Design the rear end plate of a 13 mm brushless motor with its electronics behind it; 3,000 a year. Zero is where the electronics' cap stops, plus toward the motor.

- Can, 304 stainless: 13 mm outside, 12.2 mm bore, ends at 0.5.
- Ball bearing 1.5 × 4 × 2 mm, from 1.7 to 3.7, free to slide. A wave washer, 3.9 mm outside and 0.3 mm high when loaded, preloads it from behind.
- Winding: 7 mm bore, starts at 3.2.
- Magnet on the shaft: 3 mm across, from 0.6 to 1.6. A sensor on the circuit board reads it.
- Board: 8.1 mm across, front face at -0.8, with a 1.7 mm wide key standing out 0.25 mm at the bottom; 0.5 mm fillets widen the key's foot to 2.4 mm. A heat pad 7.2 mm across lies between board and plate.
- Cap: 8.8 mm bore.
- Five wires in 0.65 mm sleeves, on a 3.1 mm radius at 93, 112, 131, 275 and 294°, seen from behind with 90° at the top.

The plate carries the board's heat to the can.

Stainless 304 welds to the can and is practically non-magnetic, so the sensor can read the shaft's magnet through a hole in it. The shape is round apart from the wire holes and a keyway, so it is turned, with the can's spigot and bearing seat in one chucking to keep the rotor central.

The bearing reaches 2 mm past the spigot's end, so a 5.2 mm boss carries it into the winding's bore, 0.9 mm clear all round. Its 4.01 mm seat lets the bearing slide, and is 2.3 mm deep to take the wave washer too. The magnet turns in a 3.3 mm hole behind.

Toward the board, a rim 8.75 mm across centres the cap. Its end is recessed to 8.12 mm for the board, 0.7 mm deep, with a 2.5 mm keyway. The flat land inside takes the heat pad, round a 4.6 mm recess that gives the sensor room. Five 0.7 mm holes pass the wires just outside the boss, clear of it by 0.15 mm.

The model, in OpenSCAD:

```openscad
// Rear plate. Z runs as in the brief; +X points down, and +Y to the left as seen from behind.

$fn = 96;

PILOT_PLAY = 0.02;  // comes off each spigot that is welded in
GLUE_PLAY = 0.05;
SEAT_PLAY = 0.02;  // in each close seat that is glued
SLIDE_PLAY = 0.01;  // round each outer ring that must slide, ISO 286 G6
EDGE = 0.1;
LEAD_IN = 0.3;
MOTOR_BEARING = [1.5, 4, 2, 2.3, 3.4];  // 681XZZ
REAR_SEAT_D = MOTOR_BEARING[1] + SLIDE_PLAY;
MOTOR_SEAT_L = MOTOR_BEARING[2];
WAVE_H = 0.3;
HEAD_BACK = 8.1;
FLANGE_L = 2;
RING_L = 7.3;
MOTOR_D = 13;
MOTOR_L = 17;
PLATE_RIM = 0.5;
PLATE_EDGE = 0.15;
CAN_BORE = 12.2;
PLATE_SPIGOT_L = 1.2;
PLATE_HOLE_D = 3.3;
BOSS_D = 5.2;
CAP_SPIGOT_BORE = 7.4;  // stays clear of the driver board's pads
CAP_SPIGOT_L = 1.5;
BOARD_SEAT_L = 0.7;  // in the spigot's end: seat and keyway centre and clock the driver board
KEYWAY_W = 2.5;
SENSOR_ROOM_D = 4.6;  // the land round it takes the thermal pad
SENSOR_RECESS = 0.5;
PHASE_HOLE_D = 0.7;
MAGNET_L = 10;
SPACER_L = 0.8;
CAP_D = 10;
CAP_WALL = 0.6;
CAP_BORE = CAP_D - 2 * CAP_WALL;
BOARD_D = 8.1;
BOARD_SEAT_D = BOARD_D + SEAT_PLAY;  // the boards are routed to size or up to 0.1 under
PAD_R = 3.1;
PHASES = [93, 112, 131];  // U, V, W
THERMISTOR_ENDS = [275, 294];  // AWAKE, ENABLE
STATOR_ENDS = concat(THERMISTOR_ENDS, PHASES);
RING_X = -HEAD_BACK - FLANGE_L;
MOTOR_X = RING_X - RING_L;
MOTOR_END_X = MOTOR_X - MOTOR_L;
STATOR_X = MOTOR_X - PLATE_RIM - PLATE_SPIGOT_L;
REAR_BEARING_X = STATOR_X - 2 * SPACER_L - MAGNET_L;
REAR_PLATE_L = REAR_BEARING_X - MOTOR_END_X;

spigot = CAN_BORE - PILOT_PLAY;
rim = CAP_BORE - GLUE_PLAY;
seat = REAR_SEAT_D;
inner = PLATE_RIM + PLATE_SPIGOT_L;
board_z = BOARD_SEAT_L - CAP_SPIGOT_L;
bearing_z = REAR_PLATE_L - MOTOR_SEAT_L - WAVE_H;
eps = 0.01;

// Half section: up the outside, then down the bore.
module section() {
    polygon([
        [rim / 2, -CAP_SPIGOT_L],
        [rim / 2, 0],
        [MOTOR_D / 2 - PLATE_EDGE, 0],
        [MOTOR_D / 2, PLATE_EDGE],
        [MOTOR_D / 2, PLATE_RIM],
        [spigot / 2, PLATE_RIM],
        [spigot / 2, inner - LEAD_IN],
        [spigot / 2 - LEAD_IN, inner],
        [BOSS_D / 2, inner],
        [BOSS_D / 2, REAR_PLATE_L],

        [seat / 2 + LEAD_IN, REAR_PLATE_L],
        [seat / 2, REAR_PLATE_L - LEAD_IN],
        [seat / 2, bearing_z],
        [PLATE_HOLE_D / 2, bearing_z],
        [PLATE_HOLE_D / 2, SENSOR_RECESS],
        [SENSOR_ROOM_D / 2, SENSOR_RECESS],
        [SENSOR_ROOM_D / 2, 0],
        [CAP_SPIGOT_BORE / 2, 0],
        [CAP_SPIGOT_BORE / 2, board_z],
        [BOARD_SEAT_D / 2, board_z],
        [BOARD_SEAT_D / 2, EDGE - CAP_SPIGOT_L],
        [BOARD_SEAT_D / 2 + EDGE, -CAP_SPIGOT_L]
    ]);
}

// Where the ends of winding and thermistor pass the rear plate, in line with their pads.
module wire_holes() {
    for (angle = STATOR_ENDS)
        rotate([0, 0, 270 - angle])
            translate([PAD_R, 0, -eps])
                cylinder(d = PHASE_HOLE_D, h = inner + 2 * eps);
}

difference() {
    rotate_extrude() section();
    wire_holes();
    translate([rim / 2, 0, -CAP_SPIGOT_L])
        cube([KEYWAY_W, KEYWAY_W, 2 * BOARD_SEAT_L], center = true);
}
```
